A thumb switches our pocket drone on through this button, and now and then it pushes with 30 N. The switch sits deep inside, so the button has to bridge the gap.

Heights are from the top of the switch's plunger, which is 3.5 mm across and travels 0.25 mm. The button rests on it. The outer skin is at 8.7 mm, with a 12.1 mm round hole. Round that hole, a ledge faces down at 6.95 mm. Below it is a well, 13.9 mm across at its floor and wider above. The floor is at 4.9 mm and has an 11 mm hole.

The button must not fall out or in, nor bottom on the well before the switch does. It goes in from above, before the skin is fitted. Dry use; 100,000 a year.

The button has to be caught both ways yet float on the switch, so it is a cap with a flange, moulded in ABS and parted at the flange.

The cap is 11.8 mm across, 0.15 mm clear of its hole all round, and flush with the skin. The flange is 13.4 mm across and 1.15 mm thick. Its top lies 0.35 mm under the ledge, so the skin can't hold the switch down. Its underside is 0.55 mm above the well's floor, more than the 0.25 mm travel, so the switch always bottoms first.

The cap is hollow, with a 1.15 mm roof, to avoid sink marks. A cross-shaped stem, 3.2 mm across with webs of 0.55 mm at the tip, reaches down to the plunger. Its section at the tip is about 3.2 mm², so 30 N makes 9.3 MPa, which ABS carries easily.

The webs thicken with their draft to 0.7 mm at the roof, about 60% of its thickness, as is usual. Webs of 1 mm at the tip would reach 1.16 mm there, as thick as the roof itself, and a sink mark would be likely to show on top of the cap.

CAD program (CadQuery, mm):

```python
"""Power button. Its origin is the top of its flange."""

import math
import cadquery as cq

SMALL_WALL = 1.15
STEM_WEB = 0.55  # at the tip; its draft makes 0.7 at the roof, thin enough to leave no sink mark
DRAFT = 0.6
BUTTON_D = 11.8
BUTTON_Z = 31.0
FLANGE_D = 13.4
FLANGE_Z = 28.9
BOARD_T = 0.8
FLIGHT_Z = 16.5
PLUNGER_H = 5.0


def tan(angle):
    return math.tan(math.radians(angle))


def rib(length, width, root, tip, angle=DRAFT):
    """A rib from height root down to tip that narrows toward the tip, and is length by width there."""
    height = root - tip
    growth = 2 * height * tan(angle)
    return (
        cq.Workplane("YX", origin=(0, 0, root))
        .rect(width + growth, length + growth)
        .extrude(height, taper=angle)
    )


def boss(d, root, tip, angle=DRAFT):
    """A round boss or core pin, d across at its tip."""
    height = tip - root
    cone = cq.Solid.makeCone(d / 2 + height * tan(angle), d / 2, height, cq.Vector(0, 0, root))
    return cq.Workplane(obj=cone)


cap, stem = BUTTON_Z - FLANGE_Z, FLIGHT_Z + BOARD_T + PLUNGER_H - FLANGE_Z
button = (
    cq.Workplane("XY")
    .circle(BUTTON_D / 2)
    .extrude(cap)
    .faces(">Z")
    .edges()
    .fillet(0.4)
)
flange = cq.Workplane("XY").circle(FLANGE_D / 2).extrude(-SMALL_WALL)
button = button.union(flange).cut(boss(BUTTON_D - 2 * SMALL_WALL, -SMALL_WALL, cap - SMALL_WALL))

# A cross-shaped stem reaches down to the switch
web = rib(3.2, STEM_WEB, cap - SMALL_WALL, stem)
cross = web.union(web.rotate((0, 0, 0), (0, 0, 1), 90))

result = button.union(cross)
```
